- Carries heat from a 300 W heater round the outside of a stainless vacuum chamber, including the floor, which has no heater.
- The chamber is 318 mm square outside, with 8 mm corner radius. Hoops divide it into four bays, 100 mm clear. Each bay has one heater, an 8 mm U over both sides and the roof, and two spreaders.
- From the bay's middle (rear positive) and the chamber's axis, stud flanges of 12 mm stand on the walls: on each side at +2.5, 45 mm above and below; on the roof at -10.5, 45 mm left and right; on the floor at 0, centred.
- Bosses of 20 mm: right wall of bays 2 and 3 at +24, 93 mm below the axis; roof of bay 1 at -38, centred.
- In bay 2, sensors mount on M4 studs on both sides at +28, 19 and 71 mm above the axis.
- Walls run at about 200 °C; the heater's sheath peaks at 550 °C.
- 3,200 a year.

Aluminium 3003 conducts about ten times as well as the stainless wall, so 3 mm of it carries heat to the floor that the wall could not. It melts only above 640 °C. The sheet is laser cut and folded twice.

- Each piece is a U that covers one side wall and half of roof and floor. Its inner bend radius of 8 mm follows the chamber's corner, so it lies flat.
- At 88 mm wide it leaves 6 mm to each hoop.
- The legs end 7 mm short of the centreline. The 14 mm gap between two pieces takes the floor stud, whose washer can hold both.
- Three 14 mm holes clear the 12 mm stud flanges; a fourth lies over bare floor, so that the piece can be turned over.
- A 28 mm slot, open at the edge, and a bite at the end of each leg clear the bosses by 4 mm.
- The sensor holes, 4 mm for pressed-in studs, are repeated above and below the middle. One shape, turned over, therefore fits both sides and all four bays.

The model, in FreeCAD:

```python
"""Spreader. Lies on a side wall and on half of roof and floor; turned over, it fits the other side.

Drawn lying on its outer face, as for the right wall: x is the height from the chamber's axis, y runs to the rear
from the bay's middle, and z from the outer face toward the axis, 162 mm away. The code's floor is the part on the side wall."""

import math

import FreeCAD as App
import Part
from FreeCAD import Vector

M4 = (4, 0.7)
RECESS_DEPTH = 18
SURROUND_T = 2
BREAK_L = 10
BREAK_SUNK = 2
SLAB_Y = RECESS_DEPTH + SURROUND_T
COLLAR_Y = SLAB_Y + BREAK_L - BREAK_SUNK
CHAMBER = 318
WALL = 3
WALL_R = 5
HALF = CHAMBER / 2
RIB_T = 8
RIB_PITCH = 108
BAYS = [COLLAR_Y + RIB_T / 2 + (k + 0.5) * RIB_PITCH for k in range(4)]  # midway between the hoops
PORT_OFFSET, PORT_Z = 24, -93  # vacuum and vent in the right wall, from their bay's middle
SPREADER_T, SPREADER_W, STUD_ROOM, BOSS_ROOM = 3, 88, 14, 28
HEATER_OFFSET = -4
STUD_OFFSET = 6.5
BRACE_STUDS = (-45, 45)
SENSOR_OFFSET, SENSOR_Z, SENSOR_STUDS = 28, 45, (-26, 26)  # phial on the right and cut-out on the left of the second bay
RISER_Y = 48


def channel(w, h, t, r=None):
    """Section of a sheet with two legs bent up at the inner radius r, one thickness if not given."""
    r = r or t
    edges = []
    # along the outside from left to right, then back along the inside
    for s, x, z, radius in ((1, w / 2, 0, r + t), (-1, w / 2 - t, t, r)):
        d = radius * (1 - math.sqrt(0.5))
        a = Vector(-s * x, 0, h)
        b = Vector(-s * x, 0, z + radius)
        c = Vector(-s * (x - radius), 0, z)
        e = Vector(s * (x - radius), 0, z)
        f = Vector(s * x, 0, z + radius)
        g = Vector(s * x, 0, h)
        edges += [
            Part.LineSegment(a, b).toShape(),
            Part.Arc(b, Vector(-s * (x - d), 0, z + d), c).toShape(),
            Part.LineSegment(c, e).toShape(),
            Part.Arc(e, Vector(s * (x - d), 0, z + d), f).toShape(),
            Part.LineSegment(f, g).toShape(),
            Part.LineSegment(g, Vector(s * (w - t - x), 0, h)).toShape(),
        ]
    return Part.Face(Part.Wire(edges))


reach = HALF + SPREADER_T


def floor_hole(x, y, r):
    return Part.makeCylinder(r, SPREADER_T, Vector(x, y, 0))


def leg_holes(y, z, r):
    return Part.makeCylinder(r, 2 * reach, Vector(-reach, y, z), Vector(1, 0, 0))


section = channel(2 * reach, reach - STUD_ROOM / 2, SPREADER_T, WALL_R + WALL)
spreader = section.translated(Vector(0, -SPREADER_W / 2, 0)).extrude(Vector(0, SPREADER_W, 0))

holes = [floor_hole(z, HEATER_OFFSET + STUD_OFFSET, STUD_ROOM / 2) for z in BRACE_STUDS]
holes.append(leg_holes(HEATER_OFFSET - STUD_OFFSET, reach - BRACE_STUDS[1], STUD_ROOM / 2))
holes += [floor_hole(s * SENSOR_Z + z, SENSOR_OFFSET, M4[0] / 2) for s in (-1, 1) for z in SENSOR_STUDS]

# the port's slot runs out over the edge
slot = Part.makeBox(BOSS_ROOM, SPREADER_W, SPREADER_T, Vector(PORT_Z - BOSS_ROOM / 2, PORT_OFFSET, 0))
holes.append(slot.fuse(floor_hole(PORT_Z, PORT_OFFSET, BOSS_ROOM / 2)).removeSplitter())

holes.append(leg_holes(RISER_Y - BAYS[0], reach, BOSS_ROOM / 2))

for hole in holes:
    spreader = spreader.cut(hole)

result = spreader.removeSplitter()
Part.show(result)
```
